Each front wheel has an upright steel wall, 1.5 mm thick, between it and the cart's equipment. The front axle is lowered into place through a slot in that wall, 56 mm wide, from 315 mm above the ground to the wall's top at 626 mm. Once the axle is in, the slot above it must be shut against mud.

The axle beam is 50 mm square. It swings, and at the wall its upper face rises to 403 mm. The cover goes on the wheel side and has to come off with hand tools when the axle is taken out.

Behind the wall stands a 40 mm square post, from 38 to 78 mm ahead of the slot's middle, over the full height. Nothing can be fixed through the wall there. There is no load beyond thrown mud and stones. We need 100 a year.

A loose cover with no load can be light and flat: 1.5 mm 5052 sheet, laser cut and painted, with 5 mm corners.

Its lower edge is at 406.5 mm, which clears the beam by 3.6 mm at the top of its swing. The upper edge ends at 626 mm with the wall.

The sheet alone can't shut the slot down to the beam: it leaves 21 mm open when the beam is level, with its upper face at 385.5 mm, and 37 mm at the bottom of its swing. So a flap of 2 mm rubber, 80 mm wide, is bonded to its wheel side and hangs 40 mm below its lower edge, so that it lies on the beam. The flap laps the wall by 12 mm on each side of the slot, so that the beam, which moves about 16 mm inward as it rises from level, can't drag it through. At the top of the swing the block at the beam's end comes within 20 mm of the flap, and the soft rubber bows up between them. I ask for the flap as a piece of its own, in EPDM, 80 x 60 mm, of which the upper 20 mm are bonded. The program below draws the sheet alone.

The post sets the width. Between slot and post there are only 10 mm, too little for a 7 mm rivet nut hole with sound metal round it. So the screws go beyond the post, 85 mm from the slot's middle, where the nut's hole clears it by 3.5 mm. I repeat that on the other side, which makes the cover 188 mm wide and lets one piece fit left and right. Four M5 button screws hold it, at heights of 430 and 600 mm, in 5.5 mm holes.

At 82 mm the hole would clear the post too, but only by 0.5 mm, which is too little. Once set, the nut has a collar about 10 mm across behind the wall, which would reach 1 mm past the line of the post's side, and a post welded 1 mm out of place would keep the nut from going in at all. At 85 mm the collar has 2 mm. The wall's holes for the nuts must lie at 85 mm as well, which I ask of the wall's designer.

CAD program (FreeCAD, mm):

```python
"""Axle cover. Shuts the slot in the front wheel's wall above the axle beam's swing.
A rubber flap, a piece of its own, is bonded to its wheel side and shuts the rest down to the beam.
x runs toward the cart's rear, with the slot's middle at -397; y is the height above the ground, and z runs through the sheet."""

import math
import FreeCAD as App
import Part
from FreeCAD import Vector

TYRE_D = 457
AXLE_Z, FRONT_Y = TYRE_D / 2, -397
CLEAR = {2: 2.2, 2.5: 2.7, 3: 3.4, 4: 4.5, 5: 5.5, 6: 6.6, 8: 9, 10: 11, 16: 16.5}  # clearance drills


def grid(first, second):
    return [(a, b) for a in first for b in second]


def both(size, middle=0):
    return middle - size, middle + size


def holes(shape, mouth, end, d, spots):
    """Drilled holes; a tapped hole has its thread's major diameter."""
    return shape.cut([Part.makeCylinder(d / 2, end - mouth, Vector(x, y, mouth)) for x, y in spots])


def block(start, end, first, second, radius):
    """A pad along z between two pairs of limits, with rounded corners."""
    pad = Part.makeBox(first[1] - first[0], second[1] - second[0], end - start, Vector(first[0], second[0], start))
    corners = [e for e in pad.Edges if e.BoundBox.ZLength > (end - start) / 2]
    return pad.makeFillet(radius, corners)


TUBE = 40
LOWER_Z = 295
DECK_Z = 668
SKIN_T = 2
UPPER_Z, FRAME_TOP = DECK_Z - SKIN_T - TUBE / 2, LOWER_Z + TUBE / 2
HULL_X = 190
FRONT_RAIL_X = HULL_X - SKIN_T - TUBE / 2
WHEEL_WALL_T = 1.5
BEAM = 50
BOSS_D = 76
ARM_T = 10
ARM_Z = AXLE_Z - BOSS_D / 2 - 10
TIE_SPACER = 10
TIE_Z = ARM_Z + ARM_T + TIE_SPACER + 7
SWING = 5
SWING_PAD = (30, 5)
BEAM_Z = round(TIE_Z + (FRAME_TOP + SWING_PAD[1] - TIE_Z) * math.cos(math.radians(SWING)) + (FRONT_RAIL_X + SWING_PAD[0] / 2) * math.sin(math.radians(SWING)), 1)
AXLE_COVER_SCREWS = grid(both(85, FRONT_Y), (430, 600))  # the set rivet nuts' collars clear the post by 2

cover = block(0, WHEEL_WALL_T, both(94, FRONT_Y), (BEAM_Z + BEAM + 21, UPPER_Z - TUBE / 2), 5)
cover = holes(cover, 0, WHEEL_WALL_T, CLEAR[5], AXLE_COVER_SCREWS)

result = cover
Part.show(result)
```
